- Drives the vanes of a pump's first stage and turns the second rotor. 1,440 rpm, 7.3 N m; gas pressure pushes sideways with 792 N.
- Chamber: 90 mm long between iron plates, 104 mm bore centred 8 mm below the shaft axis. Allow 0.04 mm on top, 0.06 mm endwise.
- In front, from the chamber's face: 25 mm plain bearing to 20 mm, lips of 25 mm shaft seals to 38 mm, coupling hub from 44 to 72 mm with 24 mm bore and 8 × 7 × 22 key.
- Behind: 25 mm plain bearing through a 22 mm plate. The second rotor enters there: pilot 17.99 × 12 mm, 150 N; tongue 12.5 × 5.8 × 7 mm.
- Vanes: two, opposed, 7.9 thick, 30 high. Two 4.6 mm springs, 25 mm either side of mid-length, pass through and push them apart.
- Runs in oil, 12 to 80 °C.
- 2,400 a year.

The bore's top is 44 mm from the axis, so the body is 87.92 mm across, and 89.94 mm long for the end play. I turn it from C45 in one piece with its journals, harden those because they run in iron and under seal lips, and grind rim and journals. Reliefs 2 mm long at the shoulders give the wheel room.

The vane slots are 8 mm wide, with floors 13.5 mm from the axis. The journals' radius is 12.48 mm, so a cutter passes over them and the slots can run out at both ends. A vane pushed fully in still has about 0.5 mm under it. Two 5.5 mm holes through the core take the springs.

Each bearing carries half the gas load. In front that is 396 N / (25 × 18) ≈ 0.9 MPa. The rear one is loaded harder, because the second rotor's pilot adds 150 N: 546 N / (25 × 18.7) ≈ 1.2 MPa.

The second rotor is held inside the rear journal: an 18 mm ground bore centres its pilot and leaves a 3.5 mm wall, and a 6 mm slot behind it drives the tongue.

CAD program (build123d, mm):

```python
"""High vacuum rotor."""

from collections import namedtuple
from math import radians, tan
from build123d import *

CUT = Mode.SUBTRACT
ON = (Align.CENTER, Align.CENTER, Align.MIN)
BACK = (0, 0, 1)
RIGHT = (1, 0, 0)
SIDES, DRILL_POINT, LEAD_SLOPE = (1, -1), 0.3, tan(radians(30))
Hole = namedtuple("Hole", "name how places out d depth pitch through lead", defaults=(0, False, 0))
Vane = namedtuple("Vane", "height thickness length springs pocket_d pocket_depth")


def pairs(*places):
    """Each place and its mirror image across the pump's middle."""
    return [(s * x, *rest) for x, *rest in places for s in SIDES]


def level(z, places):
    return [(x, y, z) for x, y in places]


BORE_D, OFFSET, HIGH_L, LOW_L, TOP_GAP, END_PLAY = 104, 8, 90, 26, 0.04, 0.06
ROTOR_D = BORE_D - 2 * OFFSET - 2 * TOP_GAP
JOURNAL_D = 24.96
SHAFT_D = 24
SLOT_W, SLOT_ROOT = 8, 13.5
VANE_PLAY = {HIGH_L: 0.35, LOW_L: 0.16}  # room for the laminate to grow with heat and water
VANES = {length: Vane(30, 7.9, length - VANE_PLAY[length], springs, 5, 12) for length, springs in ((HIGH_L, (-25, 25)), (LOW_L, (0,)))}
MIDDLE_L = 22
END_L = 18
HOUSING_L = 18
NOSE_L, DRIVE_L, KEY_W, KEY_H, KEY_L, KEY_FLOOR = 40, 32, 8, 7, 22, 8
PILOT_D, PILOT_L, TONGUE_D, TONGUE_L, SOCKET_W, SOCKET_L, ROTOR_GAP = 18, 12, 12.5, 7, 6, 17, 0.5
TAIL_GAP = 0.1
HUB_L = 28


def drill(holes):
    """Cuts holes into the piece in work; a tap drill runs on three pitches, a reamer's drill 1 mm."""
    tools = []
    for h in holes:
        r, pilot, run_on = h.d / 2, (h.d - (h.pitch or 0.2)) / 2, h.depth + (3 * h.pitch or 1)
        end = [(0, -h.depth - DRILL_POINT * h.d * (h.how == "drill" and not h.through))]
        if h.how in ("tap", "ream") and not h.through:
            end = [(pilot, -h.depth), (pilot, -run_on), (0, -run_on - DRILL_POINT * 2 * pilot * (h.d <= 10))]
        mouth = [(r + LEAD_SLOPE * h.lead, 0), (r, -h.lead)] if h.lead else [(r, 0)]
        tool = Solid.revolve(half_section([(0, 0), *mouth, (r, -h.depth), *end]), 360, Axis.Z)
        tools += [Plane(p, z_dir=h.out).location * tool for p in h.places]
    add(tools, mode=CUT)


def channel(start, end, width, face, depth):
    """Cuts a round-ended slot into the end face at z = face."""
    a, b = Vector(start), Vector(end)
    with Locations(Plane((a + b) / 2 + (0, 0, face), b - a, BACK)):
        Box((b - a).length, width, 2 * depth, mode=CUT)
    with Locations(*level(face, (start, end))):
        Cylinder(width / 2, 2 * depth, mode=CUT)


def half_section(profile):
    """The half section of a round piece, from its (radius, height) corners."""
    return Face(Wire.make_polygon([(r, 0, z) for r, z in profile]))


def rotor_end(face, way, steps, edge=0.8):
    """From the rotor's rim down its face and out along the (diameter, length) steps, with a grinding relief and chamfers."""
    r = steps[0][0] / 2
    corners = [(ROTOR_D / 2, 0), (r - 0.5, 0), (r - 0.5, 2), (r, 2)]
    for (d, length), (next_d, _) in zip(steps, steps[1:]):
        corners += [(d / 2, length - 1.5), (next_d / 2, length)]  # leads in
    d, length = steps[-1]
    return [(x, face + way * z) for x, z in corners + [(d / 2, length - edge), (d / 2 - edge, length)]]


REAR_L = MIDDLE_L - ROTOR_GAP
TAIL_L = END_L + HOUSING_L + END_PLAY / 2 - TAIL_GAP
ROTORS = {
    HIGH_L: (rotor_end(0, -1, [(JOURNAL_D, NOSE_L + 2), (SHAFT_D - 0.02, NOSE_L + DRIVE_L)]), rotor_end(HIGH_L - END_PLAY, 1, [(JOURNAL_D, REAR_L)])),
    LOW_L: (rotor_end(0, -1, [(PILOT_D - 0.01, PILOT_L), (TONGUE_D, PILOT_L + TONGUE_L)]), rotor_end(LOW_L - END_PLAY, 1, [(JOURNAL_D, TAIL_L)], 0.3)),
}
KEY_Z, REAR_END = HUB_L / 2 - NOSE_L - DRIVE_L, HIGH_L - END_PLAY + REAR_L
PILOT_HOLE = Hole("Bore for the pilot", "bore", [(0, 0, REAR_END)], BACK, PILOT_D, PILOT_L)
SOCKET = (*pairs(((SOCKET_L - SOCKET_W) / 2, 0)), SOCKET_W, REAR_END, PILOT_L + TONGUE_L)


def spring_holes(length):
    return [Hole("Spring holes", "drill", [(SLOT_ROOT, 0, (length - END_PLAY) / 2 + z) for z in VANES[length].springs], RIGHT, 5.5, 2 * SLOT_ROOT, through=True)]


def rotor(length):
    front, back = ROTORS[length]
    with BuildPart() as part:
        revolve(half_section([(0, front[-1][1]), *front[::-1], *back, (0, back[-1][1])]), Axis.Z)
        with Locations(*pairs((SLOT_ROOT + 20, 0, 0))):
            Box(40, SLOT_W, length, align=ON, mode=CUT)
        drill(spring_holes(length))
    return part.part


with BuildPart() as part:
    add(rotor(HIGH_L))
    drill([PILOT_HOLE])
    channel(*SOCKET)
    with BuildSketch(Plane.XZ.offset(KEY_FLOOR)), Locations((0, KEY_Z)):
        SlotOverall(KEY_L, KEY_W, 90)  # keyway, DIN 6885
    extrude(amount=KEY_H, mode=CUT)

result = part.part
```
